- Datum: a digit's knuckle axle; x along it, y toward the palm, z toward the fingertip.
- Job: close the palm side of an artificial knuckle, so that neither gear nor wires show or catch on gripped things.
- It stays with a fixed bronze gear sector, 4.6 mm wide, whose flat faces the palm at y 2.6 from z −5.2 to about 4.5. The sector's hub is 4.4 mm in diameter and 7.9 mm wide.
- Two thin motor leads coil round the hub on the −x side, beyond x −2.3, out to a radius of 4.4 mm. They must stay free.
- The digit's housing turns round all this, from 0° to 90° on a finger and from 39° to 100° on the thumb. Its slot is 8 mm wide and ends 7 mm from the axle.
- The housing carries the worm that meshes with the sector, 7.2 mm in diameter and 6.5 mm long. At 0° the worm lies along z, centred at y −8, z 0; it turns round the axle with the housing.
- The fixed fork's floor is at z −5.4.
- Skin contact, splashes, disinfectant.
- 1,500 a year.

Gripped things press on this piece and skin touches it, so it is silicone, pressed in a simple mould and bonded to the sector's flat.

It is 7.7 mm wide, so the housing's cheeks pass with 0.15 mm a side. Its front bulges to about y 5 and is rounded toward the fingertip. No corner lies more than 6.3 mm from the axle, so the end of the housing's slot swings past.

The worm clears the pad on a finger, but not on the thumb: at 100° its thread would run about 0.6 mm deep into the top edge of a pad of full height. So the thumb's pad is cut off square at z 3.5, 7.6 mm above its lower edge, before it is bonded. That leaves the worm over 0.2 mm; the thumb never opens far enough to show what that bares. A finger opens to 0° and keeps the full height, as the cut would bare the top 1 mm of its sector's flat. One mould serves both.

On the lead side the back is hollowed to the 4.4 mm radius of the coil, which leaves a skin of roughly 0.6 mm over the wires. On the other side a small leg reaches back below the hub and lies against the sector's side. It locates the pad for bonding and adds some area. The lower edge stops at z −4.1, 1.3 mm above the fork's floor. A shallow crease crosses the front.

The part in CadQuery (millimetres):

```python
"""Knuckle pad. Hides the sector and the loop of the leads; its leg lies against the sector's side.
Drawn as pressed, for a finger; the thumb's is cut off square at z 3.5 before bonding, to clear the worm."""

import math
import cadquery as cq

SECTOR_W = 4.6
SECTOR_FLAT = 2.6
LOOP_R = 4.4
PAD_W, PAD_BACK, PAD_FRONT, PAD_LOW, PAD_TOP, PAD_CREASE_Z = 7.7, 0, 5, -4.1, 5.1, 2.4
CREASE_W = 0.6


def loop_room():
    """The lane beside the sector's teeth in which the motor leads coil."""
    # angles at which the lane's sides touch the loop
    low = math.atan2(-6, 2) + math.acos(LOOP_R / math.hypot(2, 6))
    high = math.atan2(6, 3.4) - math.acos(LOOP_R / math.hypot(3.4, 6))
    start, middle, end = [
        (LOOP_R * math.cos(angle), LOOP_R * math.sin(angle)) for angle in (low, (low + high) / 2, high)
    ]
    return (
        cq.Workplane("YZ")
        .workplane(offset=-PAD_W)
        .moveTo(-6, -6)
        .lineTo(2, -6)
        .lineTo(*start)
        .threePointArc(middle, end)
        .lineTo(3.4, 6)
        .lineTo(-6, 6)
        .close()
        .extrude(PAD_W - SECTOR_W / 2)
    )


pad = (
    cq.Workplane("YZ")
    .polyline([
        (PAD_BACK, PAD_LOW), (PAD_FRONT - 0.3, PAD_LOW), (PAD_FRONT + 0.1, 1), (PAD_FRONT - 0.6, PAD_TOP - 1.2),
        (SECTOR_FLAT, PAD_TOP), (SECTOR_FLAT, -SECTOR_FLAT), (PAD_BACK, -SECTOR_FLAT),
    ])
    .close()
    .extrude(PAD_W / 2, both=True)
    .edges(cq.selectors.NearestToPointSelector((0, PAD_FRONT + 0.1, 1)))
    .fillet(8)
    .edges(cq.selectors.NearestToPointSelector((0, PAD_FRONT - 0.6, PAD_TOP - 1.2)))
    .fillet(2)
)

sector_room = (
    cq.Workplane("XY")
    .box(SECTOR_W, SECTOR_FLAT - PAD_BACK, -PAD_LOW, centered=(True, False, False))
    .translate((0, PAD_BACK, PAD_LOW))
)
crease = (
    cq.Workplane("YZ")
    .center(PAD_FRONT - 0.1, PAD_CREASE_Z)
    .circle(CREASE_W / 2)
    .extrude(PAD_W, both=True)
)

result = pad.cut(sector_room).cut(loop_room()).cut(crease)
```
